A reduction gear for the middle of a walking toy's gear train. Datum: z = 0 is the gear's inner face, on its shaft's axis.

- Runs on a fixed steel shaft, 2 mm, between stops at z = -0.1 and z = 6.3.
- Driven by a nylon gear of 9 teeth, module 0.5, shift +0.3, 11 mm away, which spans z = -0.35 to 3.85. Ratio 35 to 9.
- Drives a wheel of 33 teeth, module 0.5, shift +0.2, also 11 mm away, from z = 2.35 to 4.35. Ratio 33 to 10.
- The driving gear's disc, 16 mm across, has its back at z = -0.35.
- About 800 rpm, both ways, greased.
- If a leg is stopped at speed, the driven wheel's teeth see about 17 N.
- 200,000 needed a year.

The two ratios and centres settle the teeth: 35 with a shift of -0.3, and 10 with +0.3, which also thickens the small gear's roots.

The large wheel has to turn between the disc behind it and the next wheel in front, which overlap it. These leave 2.7 mm. A wheel 2 mm thick keeps 0.35 mm from each.

The small gear needs only 2 mm of face for its mate, but I run it on to z = 6.2. It then serves as its own spacer, with 0.1 mm of float at each stop, and gives the bore 6.2 mm of length against tilting.

Its teeth are the tight spot: 17 / (2 × 0.5 × 0.3) = 57 MPa at a sudden stop. Acetal with round roots should bear that, but it needs a test.

Both gears are moulded in one piece. The bore is 2.1 mm near the large wheel's face and opens from there by 0.6 degrees a side, to let the core go.

The model, in CadQuery:

```python
"""Compound gear."""

import math
import cadquery as cq

LONG_DRAFT = 0.6  # tall bosses and deep cores
LEAD = 0.3  # lead-in chamfers
SLOPE = math.tan(math.radians(LONG_DRAFT))
MODULE = 0.5
BACKLASH = 0.08
SECOND_WHEEL = (35, -0.3, MODULE)
SECOND_SMALL = (10, 0.3, MODULE)
SHAFT_D = 2
SHAFT_PLAY = 0.1
GEAR_T = 2
SMALL_GEAR_T = 4.2


def bearing(d, mouth, end, waist):
    """A through hole that is d across at its waist and opens by the draft from there toward both ends, with a lead-in at its mouth."""
    r = lambda z: d / 2 + abs(z - waist) * SLOPE
    return (
        cq.Workplane("XZ")
        .polyline([
            (0, mouth),
            (r(mouth) + LEAD, mouth),
            (r(mouth + LEAD), mouth + LEAD),
            (r(waist), waist),
            (r(end), end),
            (0, end),
        ])
        .close()
        .revolve(360, (0, 0), (0, 1))
    )


def gear(teeth, shift, module, thickness):
    """Involute teeth at 20 degrees with round roots, the first on X; each flank is one arc"""
    pitch, pressure = module * teeth / 2, math.radians(20)
    base = pitch * math.cos(pressure)
    tip, foot, root = (pitch + module * (shift + height) for height in (0.95, -0.95, -1.25))
    middle = (foot + tip) / 2
    roll = lambda a: math.tan(a) - a

    def half(r):
        return (
            (math.pi / 2 + 2 * shift * math.tan(pressure) - BACKLASH / module) / teeth
            + roll(pressure)
            - roll(math.acos(min(base / r, 1)))
        )

    def spot(r, k, side):
        a = 2 * math.pi * k / teeth + side * half(r)
        return r * math.cos(a), r * math.sin(a)

    outline = cq.Workplane("XY").moveTo(*spot(foot, 0, -1))
    for k in range(teeth):
        outline = (
            outline
            .threePointArc(spot(middle, k, -1), spot(tip, k, -1))
            .lineTo(*spot(tip, k, 1))
            .threePointArc(spot(middle, k, 1), spot(foot, k, 1))
            .threePointArc(spot(root, k + 0.5, 0), spot(foot, k + 1, -1))
        )
    return outline.close().extrude(thickness)


wheel = gear(*SECOND_WHEEL, GEAR_T)
small = gear(*SECOND_SMALL, SMALL_GEAR_T).translate((0, 0, GEAR_T))

result = wheel.union(small).cut(
    bearing(SHAFT_D + SHAFT_PLAY, 0, GEAR_T + SMALL_GEAR_T, waist=LEAD + 0.1)
)
```
